A street robot's arm works in a recess in the front of its body, and this part is the recess's floor, sides and back, seen by the public and open to rain and thrown litter. In mm from the robot's centre and the ground, the deck's top is at 334, a plate at 1,030 forms the ceiling, the bin's tray and hood behind start 87 ahead of centre, and the side shells' outer faces lean in from x 327 at height 405 to x 253 at 1,030, with a 12 mm rim between shell and recess. The arm's joint rises 255 ahead of centre and needs a 100 mm hole; litter goes back through a mouth 500 wide at height 680 and 448 wide at 998; a hose and a cable harness need holes of 46 mm at x -239, height 524, and 22 mm at x -195, height 470. Rubber grommets made for a 3 mm wall close these three holes round joint, hose and harness. Twenty are needed a year.

It is a large, thin, open box with one good face, so I vacuum form it in ABS, to a 3 mm wall, over a single tool shaped like the recess and paint it. Twenty a year justify that tool and little more.

The tool is about 570 by 720 mm and 360 deep. A sheet clamped 50 mm clear of it all round stretches from 0.55 m² to about 1.3, or 2.4 times, so 3 mm sheet would end at about 1.25. I start from 8 mm sheet, which ends at 3.3 on average, and blow it into a bubble first to spread the stretch.

The tool fills the recess and leaves it towards the front, so the sides taper by 3° and the floor by 1°. The floor's taper also makes it fall towards the front lip, so rain runs out; a shallow dish keeps the water near the middle. Long edges have a 45 mm radius and the back runs into the floor in a 60 mm cove, because a formed sheet thins in sharp corners.

The back's inner face lies 90 mm ahead of centre, which leaves just the 3 mm wall in front of the tray and hood. The sheet touches the tool there first and stays thicker, so the router faces the back's hidden side down to 3 mm. What the back keeps, the rest lacks: if it ends at 5 mm over its 0.3 m², floor and sides average about 2.9 and are thinner in places. I measure the first forming round the floor's hole, where the grommet wants 3 mm; if it falls short, I go to 10 mm sheet and face the floor's hidden side there too. The top is cut 0.2 mm below the ceiling plate. Rim, mouth and the three round holes are routed afterwards.

CAD program (build123d, mm):

```python
"""Liner."""

import math
from functools import cache
from build123d import *

WALL = 3
BODY = [(405, 327, -420, 375, 105), (1030, 253, -420, 297, 105)]
BODY_LOW, BODY_TOP = BODY[0][0], BODY[1][0]
BODY_LEAN = math.atan((BODY[0][1] - BODY[1][1]) / (BODY_TOP - BODY_LOW))
RECESS_BACK, RECESS_FLOOR, RECESS_TOP, RECESS_CORNER = -90, 374, 1095, 45
RECESS_DISH, RECESS_COVE, RECESS_SIDE_COVE = 6000, 60, 30
FLOOR_DRAFT, SIDE_DRAFT = math.tan(math.radians(1)), math.tan(math.radians(3))
RIM_LINE = [(0, -440, 374), (90, -437, 375), (170, -428, 376), (235, -414, 379), (276, -391, 381), (303, -358, 396), (312, -331, 426), (307, -314, 475), (298, -302, 550), (269, -268, 795), (239, -234, 1040)]
RIM_W = 12
BOND = 0.2
MOUTH = [(250, 680), (224, 998)]
FLOOR_HOLE = 100
HOSE_PORT, HARNESS_PORT = (-239, 524, 46), (-195, 470, 22)  # x, z and hole in the back wall
ARM_Y = -255
X = Vector(1, 0, 0)
Y = Vector(0, 1, 0)


def side_x(z):
    return BODY[0][1] - (z - BODY_LOW) * math.tan(BODY_LEAN)


def rim_y(z):
    """The rim's straight run up the side."""
    (_, y0, z0), (_, y1, z1) = RIM_LINE[-3], RIM_LINE[-1]
    return y0 + (y1 - y0) * (z - z0) / (z1 - z0)


def recess_section(y, grow=0.0, side_in=0.0, end_in=0.0):
    """The recess across y: dished floor, leaning sides; its top lies above the head plate, which is its ceiling."""
    floor = RECESS_FLOOR + (y - RIM_LINE[0][1]) * FLOOR_DRAFT - grow + end_in
    top = RECESS_TOP - (y - RIM_LINE[0][1]) * FLOOR_DRAFT + grow - end_in
    low, high = (side_x(z) - RIM_W - (y - rim_y(z)) * SIDE_DRAFT + grow - side_in for z in (floor, top))
    rise = low ** 2 / (2 * RECESS_DISH)
    low -= rise * math.tan(BODY_LEAN)
    with BuildSketch() as section:
        with BuildLine():
            dish = ThreePointArc((-low, floor + rise), (0, floor), (low, floor + rise))
            Polyline(dish @ 1, (high, top), (-high, top), dish @ 0)
        make_face()
        fillet(section.vertices(), RECESS_CORNER + grow)
    return Plane.XZ.offset(-y) * section.face().outer_wire()


@cache
def recess(grow=0.0):
    """The room of the recess, which is also its forming tool."""
    start = RECESS_BACK - RECESS_COVE
    cove = [recess_section(start + (RECESS_COVE + grow) * math.sin(a), grow * math.cos(a), RECESS_SIDE_COVE * (1 - math.cos(a)), RECESS_COVE * (1 - math.cos(a)))
            for a in (math.radians(15 * k) for k in range(7))]
    with BuildPart() as room:
        add(Solid.make_loft([recess_section(RIM_LINE[0][1] - 12, grow), cove[0]], ruled=True))
        add(Solid.make_loft(cove))
    return room.part


@cache
def rim_stations(count=24):
    """Points on the right half of the rim, close together round the corner, each with the liner's outward normal."""
    line, stations = Edge.make_spline([Vector(p) for p in RIM_LINE], [X, (Vector(RIM_LINE[-1]) - Vector(RIM_LINE[-2])).normalized()]), []
    for k in range(count + 1):
        t = 2 * k / count - 0.85
        near = line @ ((0.45 * (t + 0.85) + 0.25 * (t ** 3 + 0.85 ** 3)) / (0.9 + 0.25 * (1.15 ** 3 + 0.85 ** 3)))
        inner = recess_section(near.Y).closest_points(near)[0]
        stations.append((inner, (recess_section(near.Y, WALL).closest_points(inner)[0] - inner).normalized()))
    return stations


def rim_band(corners):
    """A band along the right half of the rim, from (outward, rearward) corners; a third value of 1 lets a corner follow the draft."""
    def corner(point, normal, out, back, drafted):
        return point + normal * (out - drafted * back * (abs(normal.X) * SIDE_DRAFT + abs(normal.Z) * FLOOR_DRAFT)) + Y * back
    return Solid.make_loft([Wire.make_polygon([corner(p, n, *c) for c in corners]) for p, n in rim_stations()])


def trapezoid(low, high, low_corner, high_corner):
    with BuildSketch() as outline:
        Polygon((-low[0], low[1]), low, high, (-high[0], high[1]), align=None)
        fillet(outline.vertices().group_by(Axis.Y)[-1], high_corner)
        if low_corner:
            fillet(outline.vertices().group_by(Axis.Y)[0], low_corner)
    return outline.sketch


def mouth_outline():
    return trapezoid(*MOUTH, 70, 75)


ahead = rim_band([(-14, 0, 0), (20, 0, 0), (20, -240, 0), (-14, -240, 0)])
with BuildPart() as liner:
    add(recess(WALL))
    add(recess(), mode=Mode.SUBTRACT)
    split(bisect_by=Plane.XY.offset(BODY_TOP - BOND), keep=Keep.BOTTOM)
    add(ahead, mode=Mode.SUBTRACT)
    add(ahead.mirror(Plane.YZ), mode=Mode.SUBTRACT)
    with BuildSketch(Plane.XZ.offset(-RECESS_BACK - 10)):
        add(mouth_outline())
        for x, z, d in (HOSE_PORT, HARNESS_PORT):
            with Locations((x, z)):
                Circle(d / 2)
    extrude(amount=45, mode=Mode.SUBTRACT)
    with Locations((0, ARM_Y, RECESS_FLOOR)):
        Cylinder(FLOOR_HOLE / 2, 30, mode=Mode.SUBTRACT)

result = liner.part
```
